Each folding wing of a crop sprayer's boom needs a line that feeds six clamp-on nozzle bodies with pesticide mix at up to 6 bar, 11 litres a minute in all at 4 bar. Measured from the machine's centre plane, the nozzles stand at 1,500 to 4,000 mm, every 500 mm, and spray straight down; a clamp-on hose saddle feeds the line from below at 1,385 mm, and six holders grip it at 1,735 to 4,235 mm, also every 500 mm. Saddles, holders and the push-fit end caps, which take 18 mm and add 12 mm, all suit a 20 mm outside diameter, and everything must lie between 1,310 and 4,290 mm; we use 80 a year. Along the line the hose saddle is 32 mm long and each holder 20 mm, centred on the places given.

The clamp-on fittings fix the outside at 20 mm, so the choice is wall and material. Stainless steel 304 stands up to the mix and to washing without a coating that the saddles would rub through.

A 1.5 mm wall leaves a 17 mm bore. At 11 L/min the liquid enters at 0.8 m/s, slow enough that the far nozzle sees nearly the same pressure as the first. At 6 bar the hoop stress is 0.6 × 17 / (2 × 1.5) = 3.4 MPa, so pressure does not decide the wall.

The tube is sawn to 2,933 mm, from 1,335 to 4,268 mm. That leaves room for a cap at each end, clear of the last holder and the hose saddle.

All holes are drilled through the lower wall only: six of 7 mm for the nozzles and one of 10 mm for the inlet. They lie in one line, so the tube is drilled in a single setting and every nozzle points the same way.

CAD program (build123d, mm):

```python
"""Wing pipe."""

from build123d import *

nozzle_pitch = 500
pipe_d = 20
pipe_wall = 1.5
nozzle_hole = 7
inlet_hole = 10
wing_pipe_xs = (1335, 4268)
wing_inlet_x = 1385
wing_nozzles = [k * nozzle_pitch for k in range(3, 9)]
HIGH = (Align.CENTER, Align.CENTER, Align.MAX)
X = Vector(1, 0, 0)
Z = Vector(0, 0, 1)


def facing(at, normal, x=None):
    """A place whose z is normal."""
    normal = Vector(normal).normalized()
    return Plane(at, x_dir=x or (X if abs(normal.X) < 1e-6 else Z.cross(normal)), z_dir=normal).location


def holes(face, spots, d, depth):
    """Holes into the piece being built, from the face at that place."""
    with Locations(*[face * Pos(*spot) for spot in spots]):
        Cylinder(d / 2, depth, align=HIGH, mode=Mode.SUBTRACT)


def make_pipe(x0, x1, nozzles, inlet, inlet_way):
    with BuildPart() as pipe:
        with BuildSketch(Plane.YZ.offset(x0)):
            Circle(pipe_d / 2)
            Circle(pipe_d / 2 - pipe_wall, mode=Mode.SUBTRACT)
        extrude(amount=x1 - x0)
        holes(facing((0, 0, -pipe_d / 2), -Z), [(x, 0) for x in nozzles], nozzle_hole, pipe_d / 2)
        holes(facing(X * inlet + inlet_way * pipe_d / 2, inlet_way), [(0, 0)], inlet_hole, pipe_d / 2)
    return pipe.part


result = make_pipe(*wing_pipe_xs, wing_nozzles, wing_inlet_x, -Z)
```
